Carts, shoes and cables pass close to the wheels of an indoor trailer. Each wheel axle ends in a nut that stands proud of the wheel fork and could catch them. This part covers it.

Datum: axle centre, on the fork's flat outer face.
- The axle end stands 13 mm out from the face. Its nut is 44 mm in diameter and 10.9 mm high.
- The face is 116 mm wide at its foot, 60 mm below the axle, with 20 mm corners there, and widens to 170 mm at 117 mm above it. It ends 269 mm above the axle.
- Four tapped M5 holes are ready: 49 mm to each side, at 22.5 and 172.5 mm above the axle.
- Loads: knocks from shoes and cart corners only.
- Floor water and dirt reach it; it must come off for work on the nut.
- 320 a year.

A hat section does the job with four parallel bends: a channel over the nut and a brim on each side for the screws. It is laser-cut from 2 mm stainless 304, tumbled, bent and passivated, so a knock has no paint to chip in a wet place.

The channel is 72 mm wide inside, which leaves 14 mm on each side of the 44 mm nut. It is 26 mm deep inside, twice the axle's 13 mm. The brims reach 57 mm from the middle, just inside the fork's 58 mm half-width, and carry four 5.5 mm holes on the given pattern. Square lower corners would stand about 6 mm past the fork's rounded ones, where they could catch a shoe or cable or cut a hand. Both are therefore rounded to 16 mm, which keeps them within the fork's outline and ends 1 mm short of the bend. The tumbler breaks the blank's cut edges by 0.3 mm before it is bent.

The cover starts level with the foot of the fork and is 258 mm long, so both rows of screws lie within it. Both ends stay open: water and dirt fall through, and the blank needs no corner welds. The bends have a 2 mm inside radius.

CAD program (FreeCAD, mm):

```python
"""Axle cover.

The origin is on the floor, 182.5 below the axle centre, in the plane of the fork's outer face; x points away from the fork, and z up.
"""

import math
import FreeCAD as App
import Part
from FreeCAD import Vector

CLEAR = {3: 3.4, 4: 4.5, 5: 5.5, 6: 6.6, 8: 9, 10: 11, 12: 13.5, 16: 17.5}
FORK_FOOT = 122
GUARD_T = 2
HAT_W, HAT_H, HAT_TOP = 76, 28, 380
HAT_SCREWS = [(y, z) for y in (-49, 49) for z in (205, 355)]
BRIM_R = 16  # keeps the lower corners within the fork's rounded ones, and ends short of the bends
EDGE_BREAK = 0.3  # in the tumbler, before bending
BEND_R = 2  # inside


def uprights(shape, *corners):
    """The vertical edges at corners (x, y), on both sides of the middle."""
    centres = [(e, e.CenterOfMass) for e in shape.Edges]
    return [e for e, c in centres if any(math.hypot(c.x - x, abs(c.y) - y) < 0.01 for x, y in corners)]


def break_edges(sheet, t, height):
    """Chamfers the outline of a sheet of that thickness, on both of its faces."""
    # the edges across the thickness are t long, and those along the bends have the full height
    rims = [e for e in sheet.Edges if t + 0.01 < e.Length < height - 0.01]
    return sheet.makeChamfer(EDGE_BREAK, rims)


w, brim = HAT_W / 2 - GUARD_T, HAT_W / 2 + 19
height = HAT_TOP - FORK_FOOT

half = [
    (0, brim), (0, w), (HAT_H - GUARD_T, w),
]
back = [
    (HAT_H, w + GUARD_T), (GUARD_T, w + GUARD_T), (GUARD_T, brim),
]
section = half + [(x, -y) for x, y in reversed(half)]
section += [(x, -y) for x, y in reversed(back)] + back
points = [Vector(x, y, FORK_FOOT) for x, y in section]
hat = Part.Face(Part.makePolygon(points + points[:1]))
cover = hat.extrude(Vector(0, 0, height))

# bends
cover = cover.makeFillet(BEND_R, uprights(cover, (GUARD_T, w + GUARD_T), (HAT_H - GUARD_T, w)))
cover = cover.makeFillet(BEND_R + GUARD_T, uprights(cover, (0, w), (HAT_H, w + GUARD_T)))

foot = [e for e in cover.Edges
        if e.CenterOfMass.z < FORK_FOOT + 0.01 and abs(e.CenterOfMass.y) > brim - 0.01]
cover = cover.makeFillet(BRIM_R, foot)
cover = break_edges(cover, GUARD_T, height)  # before the holes, which lie under the screws
holes = [Part.makeCylinder(CLEAR[5] / 2, GUARD_T + 2, Vector(-1, y, z), Vector(1, 0, 0))
         for y, z in HAT_SCREWS]
cover = cover.cut(holes)

result = cover
Part.show(result)
```
